The operator of a walking-pace farm crawler reads and switches it at one small panel on the rear hood, which slopes at 45°. It carries two round gauges for 52 mm holes, with 64 mm bezels and 60 mm ring nuts behind, and four switches for 22 mm holes, with 30 mm nuts; one is the emergency stop, struck with the palm. The hood's opening, measured from the panel's centre, is 184 mm wide at 56 mm below and 220 mm wide at 72 mm above. Fixing holes for M6 lie at (±96, -67) and (±120, 72) from the same centre. The hood's flat ends 70 mm below it, in a crease of 30 mm radius. Rain, sun and gloves are normal. Three hundred panels a year.

A palm on the stop button must not flex the panel, and the ring nuts need a thin, hard plate to clamp. Flat S235 sheet, 2 mm thick, does both. It is laser-cut, tumbled so that no edge cuts a hand, and painted.

At 272 × 162 mm with 14 mm corners, it covers the opening and all four fixing holes. Its upper edge lies 86 mm above the centre. A lower edge as far below would overhang the hood's flat by 16 mm and stand 4.6 mm clear of the crease, where a glove can catch. So the lower edge stops 76 mm below the centre, which leaves a gap of 0.6 mm.

The opening's taper decides the layout. The gauges go in the wide upper part, 72 mm to each side and 38 mm up. Their nuts reach 102 mm from the middle, where the opening is 105 mm wide on each side. One switch sits between them. The other three stand in a row 38 mm below the centre, at least 70 mm apart, so a gloved hand finds the stop without touching its neighbour. Blue paint alone would leave the red stop without the yellow background that ISO 13850 asks for. So a yellow ring, 60 mm across, is painted over the blue round the stop's hole, through a stencil; it clears the gauge's bezel by 14 mm.

The gauge and switch holes are 0.4 to 0.5 mm over size, to leave room for paint.

CAD program (CadQuery, mm):

```python
"""Panel."""

import cadquery as cq

PANEL_W, PANEL_H, PANEL_T, PANEL_SCREWS = 272, 162, 2, [(-96, -67), (96, -67), (120, 72), (-120, 72)]
PANEL_RISE = 5  # the sheet's middle lies this far above the centre, so that its lower edge keeps close to the hood
GAUGES, GAUGE_D, SWITCH_D = [(-72, 38), (72, 38)], 52, 22
START_AT, STOP_AT, KEY_AT, LIGHT_AT = (0, 38), (-70, -38), (2, -38), (74, -38)  # a yellow ring, 60 across, is painted round the stop's hole


def make_panel():
    return (
        cq.Workplane("XY")
        .center(0, PANEL_RISE)
        .rect(PANEL_W, PANEL_H)
        .extrude(PANEL_T)
        .edges("|Z")
        .fillet(14)
        .cut(pierce(6.6, PANEL_SCREWS))
        .cut(pierce(GAUGE_D + 0.5, GAUGES))
        .cut(pierce(SWITCH_D + 0.4, [START_AT, STOP_AT, KEY_AT, LIGHT_AT]))
    )


def pierce(d, points, z0=-1, z1=60):
    """Holes along z."""
    return cq.Workplane("XY", origin=(0, 0, z0)).pushPoints(points).circle(d / 2).extrude(z1 - z0)


result = make_panel()
```
